Around a stage robot's glowing eye, a dark ring holds a translucent dome against the flat front of the head; one is needed a year. The datum is the eye's axis on that front, which is 96 mm across with a 52 mm opening. The dome is polycarbonate, 56 mm in diameter, with a flange 60 mm across and 1.5 mm thick that lies on the front. Three 2.2 mm tapping screws come from behind on a 68 mm circle and stand 4.4 mm out of the front. No screw should show to the audience, and the dome must not be stressed, as it could crack. Apart from light knocks there is no load.

The ring only has to trap a flange and look clean, so I print it in black PETG, on its front face, which comes out smooth from the bed.

It is 76 mm across and 8 mm thick. The bore is 56.4 mm, and a recess of 60.4 mm, 1.8 mm deep, takes the flange. That leaves 0.3 mm over the flange. A printed depth can be 0.2 mm out, so with a gap of only 0.1 mm the screws could squeeze the dome; with 0.3 mm at least 0.1 mm stays free, and the ring still holds the dome.

Three blind pilot holes, 1.9 mm wide and 6 mm deep, take the screws from behind. They leave 2 mm of front, so nothing shows, and about 3 mm of wall on each side for the thread to cut into.

The outer front edge is bevelled by 2.5 mm over 3 mm. In printing, that slope leans out only 40° from upright, and the recess opens upward from the bed, so the ring needs no support.

CAD program (CadQuery, mm):

```python
"""Bezel. Holds the dome's flange against the flat front of the head, on which z = 0 lies."""

import cadquery as cq

PILOT = 1.9  # for 2.2 mm tapping screws
BEZEL_D = 76
BEZEL_T = 8
EYE_PCD = 68
DOME_D = 56
DOME_FLANGE = 60
DOME_FLANGE_T = 1.5


bore, recess, depth = DOME_D / 2 + 0.2, DOME_FLANGE / 2 + 0.2, DOME_FLANGE_T + 0.3  # a printed depth can be 0.2 out, and the dome must stay free
bezel = (
    cq.Workplane("XZ")
    .polyline([(recess, 0), (BEZEL_D / 2, 0), (BEZEL_D / 2, BEZEL_T - 3), (BEZEL_D / 2 - 2.5, BEZEL_T), (bore, BEZEL_T), (bore, depth), (recess, depth)])
    .close()
    .revolve(360, (0, 0, 0), (0, 1, 0))
)
pilots = cq.Workplane("XY").polarArray(EYE_PCD / 2, 30, 360, 3).circle(PILOT / 2).extrude(BEZEL_T - 2)

result = bezel.cut(pilots)
```
